In a hand-held pipette, the stem links the thumb button to the setting spindle, and its stop face fixes the dispensing point. Levels are in mm from that face.
- Steel spindle: its hexagon ends 57.1 below; a knurled Ø3 tang rises 7 from there, necked to Ø2.4 between 4.5 and 5.7.
- Button: Ø13 socket from 26.5 to 32 above, with a 0.31 snap bead 1.6 above its rim and a driving rib 1.4 wide, 2 deep.
- Calibration nut: a Ø10.2 bore guides the stem above the face.
- Stop sleeve: its floor, with a Ø6.8 hole, meets the face.
- Below the face the stem passes a Ø6.6 bore, and its last 5 mm enter a hexagon of 5.6.
- Loads: 30 N thrust to the face, 40 N mm torque to the spindle.
- From 4 to 40 °C the housing between the stops grows 7 µm/K; stem plus 17 mm of spindle must follow within 2 µm/K.
- Yearly need: 50,000.

Warmth decides the material. Acetal grows by about 100 × 10⁻⁶ per K, but the knurled steel tang holds its lowest 7 mm. The 50.1 mm above give 5.0 µm/K, and 24 mm of steel, tang included, adds 0.4. That is 1.6 µm/K short of the housing, within the 2 allowed. A steel shank would grow by only about 1 µm/K.

The stem is moulded over the spindle, and acetal fills the tang's neck, so the two cannot pull apart. The shank is Ø5.2, which leaves 0.2 mm a side in the 5.6 mm hexagon. Two flutes about 46 mm long even out its section and leave 3.8 mm between them. Counting only a Ø3.8 core, 40 N mm gives 16 × 40 / (π × 3.8³) = 3.7 MPa.

Above the stop face the stem is Ø10 and cored from the top to walls of about 2 mm. The face bears between Ø6.8 and Ø9.6, or 36 mm², so 30 N is 0.8 MPa. The 0.5 mm fillet at its root clears the sleeve's hole.

The Ø13 head has a groove for the button's bead and a 1.5 mm slot for its rib, which carries the torque.

CAD program (CadQuery, mm):

```python
"""Stem. The origin is the shank's lower end, on the spindle's hexagon; the stop face lies SHANK_L (57.1) above it."""

import math

import cadquery as cq

PLAY = 0.1
PITCH, TURNS = 0.4, 18
OVERRUN = PITCH / 2  # the end stops lie half a turn beyond the lowest and highest settings, 2.0 and 20.0 µL
STEM_D, STEM_H, STEM_L, HEAD_D, HEAD_L = 10, 102.5, 32, 13, 5.8
BUTTON_H = 129
BUTTON_BEAD = 0.31
RIB_T = 1.4
HEX_L, SPINDLE_H = 10, 19.5
STOP_H = 28
SHANK_D, TANG_D, TANG_L, TANG_NECK_D, TANG_NECK = 5.2, 3, 7, 2.4, (4.5, 5.7)  # the shank is moulded over the knurled tang
SHOULDER = STOP_H + TURNS * PITCH + OVERRUN - SPINDLE_H
HEX_TOP = SHOULDER + HEX_L
SHANK_L = STEM_H - SPINDLE_H - HEX_TOP
FLUTE_DEPTH, FLUTE_TAPER = 0.8, 30

TANG_PROFILE = [(d / 2, z) for d, z in ((0, 0), (TANG_D, 0), (TANG_D, TANG_NECK[0]), (TANG_NECK_D, TANG_NECK[0]), (TANG_NECK_D, TANG_NECK[1]),
                                        (TANG_D, TANG_NECK[1]), (TANG_D, TANG_L), (0, TANG_L))]


def rounded_rectangle(width, height, corner):
    return cq.Sketch().rect(width, height).vertices().fillet(corner).reset()


r, head, shank, top = STEM_D / 2, HEAD_D / 2, SHANK_D / 2, SHANK_L + STEM_L
neck, groove = top - HEAD_L, SHANK_L + BUTTON_H - STEM_H

points = [(0, 0), (shank, 0), (shank, SHANK_L), (r - 0.2, SHANK_L), (r, SHANK_L + 0.2), (r, neck), (head - 0.05, neck),
          (head - 0.05, groove + 0.6), (head - BUTTON_BEAD - 0.02, groove + 1.3), (head - BUTTON_BEAD - 0.02, groove + 1.8), (head, groove + 2.01),
          (head - 0.05, top - 0.7), (head - 0.4, top), (4.5, top), (4.4, neck + 2), (3.1, neck + 1), (2.8, SHANK_L + 2.5), (0, SHANK_L + 2.5)]
profile = cq.Sketch().polygon(points + points[:1])
for x, z, corner in ((shank, SHANK_L, 0.5), (r, neck, 0.4), (2.8, SHANK_L + 2.5, 1)):
    profile = profile.reset().vertices(cq.selectors.NearestToPointSelector((x, z, 0))).fillet(corner)
profile.reset()

stem = cq.Workplane("XZ").placeSketch(profile).revolve(360, (0, 0, 0), (0, 1, 0))

# slot for the button's rib
stem = stem.cut(cq.Workplane("XY", origin=(0, 0, top - 2.2)).box(HEAD_D + 1, RIB_T + 0.1, 2.2, centered=(True, True, False)))

# two flutes core the shank
flute_w, flute_l = 2.8, SHANK_L - TANG_L - 4
inset = FLUTE_DEPTH * math.tan(math.radians(FLUTE_TAPER))
mouth = rounded_rectangle(flute_w, flute_l, 1)
floor = rounded_rectangle(flute_w - 2 * inset, flute_l - 2 * inset, 1 - inset)
for side in (1, -1):
    plane = cq.Plane((0, side * (shank + PLAY), (SHANK_L + TANG_L) / 2), (1, 0, 0), (0, -side, 0))
    flute = (
        cq.Workplane(plane)
        .placeSketch(mouth, floor.moved(cq.Location(cq.Vector(0, 0, FLUTE_DEPTH))))
        .loft(ruled=True)
    )
    stem = stem.cut(flute)

tang = cq.Workplane("XZ").polyline(TANG_PROFILE).close().revolve(360, (0, 0, 0), (0, 1, 0))
result = stem.cut(tang)
```
